This housing joins a planetary track drive to the chassis and holds its parking brake.

Datum: the face that meets the chassis bracket, positive toward the gears, in mm.
- Bracket: 20 thick, bore 140, eight M10 screws on a 157 circle from behind.
- Gear drum: joint at 27, 240 across, eight M10 screws on a 214 circle, two 10 mm dowels.
- Input bearing 25 x 47 x 12, from 10 to 22, with a circlip.
- Brake: two bronze discs of 68, the first rubbing on this part at 6. Two 5 mm pegs on a 75 circle hold the steel plates between.
- Stepped piston, 84 and 100 across, its step near -37; 30 bar oil enters there by an M10 x 1 port.
- Lid: 100 mm spigot, joint at -71, four M8 on a 118 circle.
- Load: 17.5 kN across the axis, 169 mm beyond the datum. 400 a year.

Everything here shares one axis, so one casting holds bearing, brake bores and both centring faces, and turning puts them in line. Ductile iron suits the load, and its floor is a good partner for the first bronze disc.

From the gear side come the 47 mm bearing seat with its circlip groove, then a 43 mm throat. From the motor side come the 100 and 84 mm piston bores. A 4 mm drilling leads from the port into the ring-shaped room at the step.

The body behind the bracket is 136 mm across, so it passes the 140 mm bore. Its 18 mm wall takes the lid's M8 threads, and the oil puts only 3 x 100 / (2 x 18) = 8 MPa in it.

A 186 mm pad meets the bracket. The load tips it with 17.5 x 0.169 = 2.96 kN m, which is 9.4 kN on the worst mounting screw. Their threads are 18 mm deep. The drum's flange is 244 mm across and 14 thick.

The model, in FreeCAD:

```python
"""Brake housing. Z grows from the bracket toward the gears and is 0 in the plane of the load, so the datum, the face that meets the bracket, is at Z = -169."""

import math
import FreeCAD as App
import Part
from FreeCAD import Vector

LEAD = 1  # lead-in chamfer
SLIP = 0.04  # clearance of a slip fit, off the shaft
SEAT_FIT = 0.03
PILOT_D = 140
RING_BACK = -142
DRUM_BOLTS = 8
DRUM_BOLT = 10
DRUM_BOLT_CIRCLE = 214
DRUM_TURN = 180 / DRUM_BOLTS
DOWEL_D = 10
BACK_D, BACK_RIM, PAD_D, PAD_Z = 244, -156, 186, -169
MOUNT_BOLTS, MOUNT_BOLT, MOUNT_CIRCLE = 8, 10, 157
BRAKE_D, BRAKE_END, BRAKE_FLOOR, BRAKE_STEP, BRAKE_THROAT = 136, -240, -163, -199, 43
INPUT_BEARING, INPUT_Z, CLIP_D, CLIP_W = (25, 47, 12), -159, 49.5, 1.85
PEG_D = 5
PEG_CIRCLE = 75
PISTON_NOSE_D = 84
PISTON_D = 100
BRAKE_PORT_Z, PORT_THREAD = -204, 10
LID_BOLTS = 4
LID_BOLT = 8
LID_CIRCLE = 118
BRACKET_T = 20
METRIC = {
    8: (1.25, 9, 13, 5.3, 6.8, 16, 1.6),
    10: (1.5, 11, 16, 6.4, 8.4, 20, 2),
    12: (1.75, 13.5, 18, 7.5, 10.8, 24, 2.5),
    14: (2, 15.5, 21, 8.8, 12.8, 28, 2.5),
    16: (2, 17.5, 24, 10, 14.8, 30, 3),
    20: (2.5, 22, 30, 12.5, 18, 37, 3),
}


def polar(radius, degrees):
    return Vector(radius * math.cos(math.radians(degrees)), radius * math.sin(math.radians(degrees)), 0)


def bevel(a, b, size=LEAD):
    return a, b, "chamfer", size


def blend(a, b, radius):
    return a, b, "fillet", radius


def outline(corners):
    """A closed face on XZ through plain, bevelled and blended corners, the half section of a round piece. Bevelled and blended corners are square."""
    points = [Vector(corner[0], 0, corner[1]) for corner in corners]
    edges = []
    first = last = None
    for k, corner in enumerate(corners):
        point = points[k]
        start = end = point
        if len(corner) > 2:
            how, size = corner[2:]
            start = point + (points[k - 1] - point).normalize() * size
            end = point + (points[(k + 1) % len(points)] - point).normalize() * size
        if last is None:
            first = start
        else:
            edges.append(Part.LineSegment(last, start).toShape())
        if len(corner) > 2:
            if how == "chamfer":
                edges.append(Part.LineSegment(start, end).toShape())
            else:
                centre = start + end - point
                middle = centre + (point - centre).normalize() * size
                edges.append(Part.Arc(start, middle, end).toShape())
        last = end
    edges.append(Part.LineSegment(last, first).toShape())
    return Part.Face(Part.Wire(edges))


def bolt_circle(diameter, count, turn=0):
    return [polar(diameter / 2, turn + 360 * k / count) for k in range(count)]


def through(d):
    """A hole through the whole housing."""
    return Part.makeCylinder(d / 2, RING_BACK - BRAKE_END + 2, Vector(0, 0, BRAKE_END - 1))


def drilled(d, depth, z, way):
    """A blind hole with its drill's point, from the face at z along way (1 or -1)."""
    axis = Vector(0, 0, way)
    hole = Part.makeCylinder(d / 2, depth, Vector(0, 0, z), axis)
    point = Part.makeCone(d / 2, 0, 0.18 * d, Vector(0, 0, z + way * depth), axis)
    return hole.fuse(point)


def tapped(d, depth, z, way, pitch=None):
    """A blind thread; its core hole goes three pitches deeper."""
    pitch = pitch or METRIC[d][0]
    core, end = (d - pitch) / 2, depth + 3 * pitch
    axis = Vector(0, 0, way)
    thread = Part.makeCylinder(d / 2, depth, Vector(0, 0, z), axis)
    core_hole = Part.makeCylinder(core, end - depth, Vector(0, 0, z + way * depth), axis)
    point = Part.makeCone(core, 0, 0.36 * core, Vector(0, 0, z + way * end), axis)
    return thread.multiFuse([core_hole, point])


MOUNT_HOLES = bolt_circle(MOUNT_CIRCLE, MOUNT_BOLTS, 180 / MOUNT_BOLTS)
DRUM_HOLES = bolt_circle(DRUM_BOLT_CIRCLE, DRUM_BOLTS, DRUM_TURN)
DOWEL_HOLES = bolt_circle(DRUM_BOLT_CIRCLE, 2, 2 * DRUM_TURN)
PEG_HOLES = bolt_circle(PEG_CIRCLE, 2, 90)
LID_HOLES = bolt_circle(LID_CIRCLE, LID_BOLTS)
DOWEL_DEPTH = 7
MOUNT_TAP = 18
LID_TAP = 18
PORT_DEPTH, PORT_BORE, PEG_SEAT_D = 9, 4, PEG_D - SEAT_FIT
CLIP_Z = INPUT_Z + INPUT_BEARING[2]

seat, pilot = INPUT_BEARING[1] / 2, (PILOT_D - 2 * SLIP) / 2
pilot_end = PAD_Z - BRACKET_T
section = [
    bevel(BACK_D / 2, RING_BACK, 3), bevel(seat, RING_BACK), (seat, CLIP_Z + CLIP_W), (CLIP_D / 2, CLIP_Z + CLIP_W),
    (CLIP_D / 2, CLIP_Z), (seat, CLIP_Z), (seat, INPUT_Z), (BRAKE_THROAT / 2, INPUT_Z), (BRAKE_THROAT / 2, BRAKE_FLOOR), (PISTON_NOSE_D / 2, BRAKE_FLOOR),
    bevel(PISTON_NOSE_D / 2, BRAKE_STEP), (PISTON_D / 2, BRAKE_STEP), bevel(PISTON_D / 2, BRAKE_END), bevel(BRAKE_D / 2, BRAKE_END),
    (BRAKE_D / 2, pilot_end - 2), (pilot, pilot_end), (pilot, PAD_Z), bevel(PAD_D / 2, PAD_Z), blend(PAD_D / 2, BACK_RIM, 3), bevel(BACK_D / 2, BACK_RIM, 3),
]
housing = outline(section).revolve(Vector(0, 0, 0), Vector(0, 0, 1), 360)

for places, hole in (
    (DRUM_HOLES, through(DRUM_BOLT)),
    (DOWEL_HOLES, drilled(DOWEL_D, DOWEL_DEPTH, RING_BACK, -1)),
    (MOUNT_HOLES, tapped(MOUNT_BOLT, MOUNT_TAP, PAD_Z, 1)),
    (LID_HOLES, tapped(LID_BOLT, LID_TAP, BRAKE_END, 1)),
    (PEG_HOLES, through(PEG_SEAT_D)),
):
    housing = housing.cut([hole.translated(place) for place in places])

port = App.Placement(Vector(-BRAKE_D / 2, 0, BRAKE_PORT_Z), App.Rotation(Vector(0, 0, 1), Vector(-1, 0, 0)))
housing = housing.cut(tapped(PORT_THREAD, PORT_DEPTH, 0, -1, 1).transformed(port.toMatrix()))
housing = housing.cut(Part.makeCylinder(PORT_BORE / 2, (BRAKE_D - PISTON_NOSE_D) / 2 - 4, port.Base, Vector(1, 0, 0)))

result = housing
Part.show(result)
```
